Vacuum gear rides on top of a robot's forearm, where every kilogram costs drive torque, and needs one base that is fitted as a unit. From the base's centre, along and across the arm, the forearm offers a flat pad of 310 by 78 mm with M5 threads at -142 and 132, ±29, and a 50 mm cable opening at -108, 0, whose edge the cables must not touch. On top go an ejector with 4.5 mm holes at -45, -8 and -45, 34, a valve block with holes at 21 and 99, 0, and a sheet hood with holes at -90 and 120, ±59, and feet out to ±66; the ejector and valves weigh about 0.6 kg and the hood about 1 kg, all of it shakes with the arm, and 200 sets are built a year.

The hood's feet reach well past the pad, so the tray has to overhang it by 27 mm on each side and still hold threads out there. I use a flat plate of 336 by 132 mm, as wide as the hood's feet.

In 5052 aluminium, 5 mm thick, it weighs about 0.6 kg. The same plate in steel would weigh 1.7. The thickness gives each M4 thread seven turns, so the hood, ejector and valves need no nuts underneath.

Laser cutting makes the outline, the four 5.5 mm holes for the screws into the forearm, and a 44 mm cable hole. That hole is smaller than the 50 mm opening below it, so a grommet in the tray keeps the cables off the casting's edge. The eight M4 holes are drilled and tapped in a jig. The aluminium stays bare.

The part in CadQuery (millimetres):

```python
"""Valve tray."""

import cadquery as cq

CLEARANCE = {3: 3.4, 4: 4.5, 5: 5.5, 6: 6.6, 8: 9, 10: 11, 12: 13.5, 14: 15.5, 16: 17.5}


def grid(xs, ys):
    return [(x, y) for x in xs for y in ys]


HOOD_SLOT = (-45, 40, 76)
TRAY_SIZE, TRAY_THICK, TRAY_HOLE = (336, 132), 5, (-108, 44)
TRAY_SCREWS, HOOD_SCREWS = ((-142, 132), (-29, 29)), ((-90, 120), (-59, 59))
EJECTOR_SCREWS, VALVE_SCREWS = ((HOOD_SLOT[0],), (-8, 34)), ((21, 99), (0,))

TRAY_HOLES = [p for screws in (HOOD_SCREWS, EJECTOR_SCREWS, VALVE_SCREWS) for p in grid(*screws)]

result = (
    cq.Workplane("XY")
    .box(*TRAY_SIZE, TRAY_THICK, centered=(True, True, False))
    .edges("|Z")
    .fillet(5)
    .faces(">Z")
    .workplane(origin=(0, 0, TRAY_THICK))
    .pushPoints(grid(*TRAY_SCREWS))
    .hole(CLEARANCE[5])
    .pushPoints([(TRAY_HOLE[0], 0)])
    .hole(TRAY_HOLE[1])
    .pushPoints(TRAY_HOLES)
    .hole(4)
)
```
